This part is the end contact of a 40.5 kV fuse link and the lid over its sand filling. A sprung clip grips it as a cylinder 25 mm across (±0.2) and 25 mm long. It goes over a tin-plated copper cup, 23.5 ±0.03 mm outside and 23 mm long with a 2 mm corner radius, which is already fixed to the link and backed by porcelain. Taking that cup's flat top as datum, the clip's end stop allows at most 1.8 mm outwards, and a porcelain shoulder stands 24.6 mm inwards. Arc gas can get under the lid and push it off with 2.15 kN. The joint must carry 0.5 A and keep damp out for twenty years, with no heat or wet process near the filling. The part stands at high voltage in air, and 100,000 are needed a year.

With the filling already in place, a dry press fit is the safest way to close the link, and it serves as contact and seal too. Copper matches the cup beneath, but the porcelain behind that cup grows less, so the grip slackens as they warm up. At 100,000 a year the cap is deep drawn from 0.8 mm strip, sized, trimmed and nickel plated.

The bore is 23.4 mm, 0.1 mm under the cup. That stretches the wall 0.43%, just past yield, so the grip changes little with size there. With both diameters at ±0.03 the interference can fall to 0.04 mm, where I estimate 2.5 kN of grip against the 2.15 kN push. A test must confirm it.

That is the grip when cold. At 60 °C, 40 K above pressing, the copper has outgrown the porcelain by 0.01 mm, which leaves 0.03 mm and about 1.87 kN: the cap as drawn is 0.28 kN short. Before it is made, the bore must come down to 23.35 ±0.03 mm. The interference is then at least 0.09 mm, the wall yields at about 250 MPa and keeps 200 MPa when hot, which gives 2.5 kN. The test must be done hot too.

The 0.8 mm floor rests on the cup's top, inside the 1.8 mm allowed. At 25 mm long, the rim stops 0.4 mm short of the porcelain. The 2.5 mm outside corner eases the electric field there; the 1.7 mm radius inside suits drawing and clears the cup's corner.

CAD program (CadQuery, mm):

```python
"""Outer cap. Closed ferrule: the contact, and the lid on the sand.

Z = 0 is the outside of the floor, 0.8 mm outwards of the cup's top; Z runs inwards, to the open rim.
"""

import cadquery as cq

CAP_D = 25
CAP_L = 25
CAP_R = 2.5
CAP_T = 0.8
length = CAP_L

cap = (
    cq.Workplane("XY")
    .circle(CAP_D / 2)
    .extrude(length)
    .faces("<Z")
    .edges()
    .fillet(CAP_R)
    .faces(">Z")
    .shell(-CAP_T)
)

result = cap
```
